- Keeps hands off a diesel's exhaust manifold, and its heat off the oil filters below. The gas is at about 520 °C.
- Datum: the oil cooler's upright face at its top edge, under the middle of the turbocharger's foot. "Forward" is toward the radiator.
- The manifold is 72 mm thick. Its axis is 40 mm out and 80 mm up; it runs from 384 mm forward to 503 mm back. Its flanges lie on the cylinder head, 7 to 20 mm inward of the datum; they reach 403 mm forward, 522 mm back and 122 mm up.
- The timing gear case starts 530 mm back.
- The turbocharger's foot is 90 mm wide. It reaches 135 mm out and starts 60 mm up.
- The cooler has M8 threads 22 mm below the datum: 190 and 30 mm forward, 130 and 290 mm back.
- The filter heads end 145 mm below the datum. A dipstick, drawn upward, stands 109 mm out.
- It shakes with the engine.
- 120 a year, one per engine.

The shield sits beside the hot manifold, where paint would burn off, so it is bare 304 stainless, 1.5 mm thick, laser-cut and folded twice.

The section is a step. A 55 mm flange bolts to the cooler by four 9 mm holes. A floor then runs 90 mm outward, and a wall rises 97 mm. The floor has no holes, because it stands between manifold and filters; it lies 29 mm under the manifold. The wall clears the manifold by 14 mm, the rising dipstick by 17. Above, the trough is open to its lids, whose slots let hot air rise out.

The wall has 38 slots of 6 x 60 mm, which let cooler air in. The manifold is 15.5 mm from the wall's outer face, and behind a slot of 6 mm ISO 13857 asks 10 mm. A slot of 8 mm is narrower than a finger too, but it asks 20 mm: a fingertip would reach the manifold. A notch 102 mm wide, open at the top, lets the turbocharger's foot through with 6 mm to spare at the sides and below; a gap of 10 mm would ask 80 mm.

At 936 mm long, the shield passes the manifold's end flanges by 7 mm forward and 4 mm back, and leaves 4 mm before the gear case for a lid's end. At 900 mm it would cover the pipe, but the end flanges would reach 12 to 13 mm past it.

The trough alone does not keep hands off: the manifold's pipe stands 4 mm above the wall, bare to the touch, and the trough's ends are open. It needs two lids, and the engine must not run without them. They are pieces of their own, because the trough is fitted with the turbocharger in place, and a fixed lid would strike it. For their screws the wall has six holes of 6.4 mm, 9 mm below its top edge, with M5 press nuts of hardened stainless steel on the inside.

The lids' designer is asked for 304 stainless, 1.5 mm thick, which leaves 2.5 mm under the turbine's hood. One lid lies each side of the turbocharger's foot, 8 mm above the manifold's pipe, which is 2 mm above its flanges. Each has a lip down the wall's outside to the screws, and reaches to 4 mm from the foot and the cylinder head; the rear one also has a tongue behind the foot. Their slots, for the hot air, must be 4 mm wide, for which 2 mm is enough. Their outer ends must be turned down over the trough's ends to 6 mm above the floor, so that spilt oil can still run out. The rear end needs a corner cut out over the gear case, so that its lid can slide in from behind.

One gap stays even then. Beyond the oil cooler's ends, 20 mm is open between the shield's flange and the cylinder head, and from below a finger can reach the manifold's end flanges. A strip on the shield could close it, but the brief doesn't give the engine block behind it. The lead engineer must supply the block's outline, or have the gap closed on the engine.

The part in build123d (millimetres):

```python
"""Manifold shield. A trough that, under its two lids, keeps hands off the manifold, and its heat off the oil filters; the turbine's foot passes its notch.

The brief's datum lies at x -740, y -185, z 400; forward is -x, outward -y, up +z."""

import math
from build123d import *

T = 2
TURBINE_X = -740
COOLER_Y = -185
SHIELD_T, SHIELD_X, SHIELD_Y, SHIELD_Z = 1.5, (-1150, -214), -275, (360, 415, 512)
SHIELD_BOLTS = [(-930 + 160 * k, 378) for k in range(4)]
LID_SCREWS = [(x, 503) for x in (-1110, -970, -830, -650, -450, -250)]  # between the slots
CUT = Mode.SUBTRACT
WAY = {"x": Vector(1, 0, 0), "y": Vector(0, 1, 0), "z": Vector(0, 0, 1)}
X, Y, Z = WAY.values()


def rounded(points, radii, closed):
    """The lines and arcs through corners with these radii."""
    corners = []
    for k, (p, r) in enumerate(zip(points, radii)):
        if r:
            a, b = (points[k - 1] - p).normalized(), (points[(k + 1) % len(points)] - p).normalized()
            half = math.radians(a.get_angle(b)) / 2
            corners.append([p + a * (r / math.tan(half)), p + (a + b).normalized() * (r / math.sin(half) - r), p + b * (r / math.tan(half))])
        else:
            corners.append([p])
    edges = []
    for corner, following in zip(corners, corners[1:] + corners[:closed]):
        if len(corner) == 3:
            edges.append(Edge.make_three_point_arc(*corner))
        if (following[0] - corner[-1]).length > 1e-6:
            edges.append(Edge.make_line(corner[-1], following[0]))
    return Wire(edges)


def outline(corners):
    """A sketch inside corners (u, v) or (u, v, radius)."""
    return Face(rounded([Vector(c[:2]) for c in corners], [c[2] if len(c) > 2 else 0 for c in corners], True))


def rect(u0, u1, v0, v1, r=0):
    return outline([(u0, v0, r), (u1, v0, r), (u1, v1, r), (u0, v1, r)])


def pad(w, h, r=0, at=(0, 0)):
    return rect(at[0] - w / 2, at[0] + w / 2, at[1] - h / 2, at[1] + h / 2, r)


def disc(d, at=(0, 0), bore=0):
    return Pos(*at) * Face(Wire.make_circle(d / 2), [Wire.make_circle(bore / 2)] if bore else [])


def folded(path, t=T, r=T):
    """The section of a folded sheet that lies to the left of path; r, or a corner's third number, is the inside radius."""
    points = [Vector(p[:2]) for p in path]
    lefts = [Z.cross(b - a).normalized() for a, b in zip(points, points[1:])]
    face, back = [], []
    for given, p, a, b in zip(path, points, lefts[:1] + lefts, lefts + lefts[-1:]):
        turn, inside = a.cross(b).Z, given[2] if len(given) > 2 else r
        q = p + (a + b) * (t / (1 + a.dot(b)))
        face.append((p.X, p.Y, inside + t * (turn > 0) if abs(turn) > 1e-9 else 0))
        back.append((q.X, q.Y, inside + t * (turn < 0) if abs(turn) > 1e-9 else 0))
    return outline(face + back[::-1])


def prism(sketch, axis, start, end, mode=Mode.ADD, at=Location()):
    """Extrudes a sketch, or several, along an axis. Their u, v are y, z along x; x, z along y; x, y along z."""
    plane = {"x": Plane.YZ.offset(start), "y": Plane.XZ.offset(-start), "z": Plane.XY.offset(start)}[axis]
    faces = [at * plane.location * face for face in (sketch if isinstance(sketch, list) else [sketch])]
    extrude(faces, end - start, dir=way_of(at, WAY[axis]), mode=mode)


def holes(d, places, axis, start, end, at=Location()):
    prism([disc(d, place) for place in places], axis, start, end, CUT, at)


def way_of(place, way=Z):
    return (place * Pos(way)).position - place.position


def middle(span):
    return (span[0] + span[1]) / 2


foot, floor, top = SHIELD_Z
notch = (TURBINE_X - 51, TURBINE_X + 51)
slots = [x for x in range(SHIELD_X[0] + 30, SHIELD_X[1] - 20, 20) if not notch[0] - 15 < x < notch[1] + 15]
with BuildPart() as shield:
    prism(folded([(COOLER_Y, foot), (COOLER_Y, floor), (SHIELD_Y, floor), (SHIELD_Y, top)], SHIELD_T, T), "x", *SHIELD_X)
    prism([rect(*notch, floor + 39, top + 20, 6), *[pad(6, 60, 3, (x, middle((floor, top)))) for x in slots]], "y", SHIELD_Y - T, SHIELD_Y, CUT)
    holes(9, SHIELD_BOLTS, "y", COOLER_Y - T, COOLER_Y)
    holes(6.4, LID_SCREWS, "y", SHIELD_Y - T, SHIELD_Y)  # for press nuts M5

result = shield.part
```
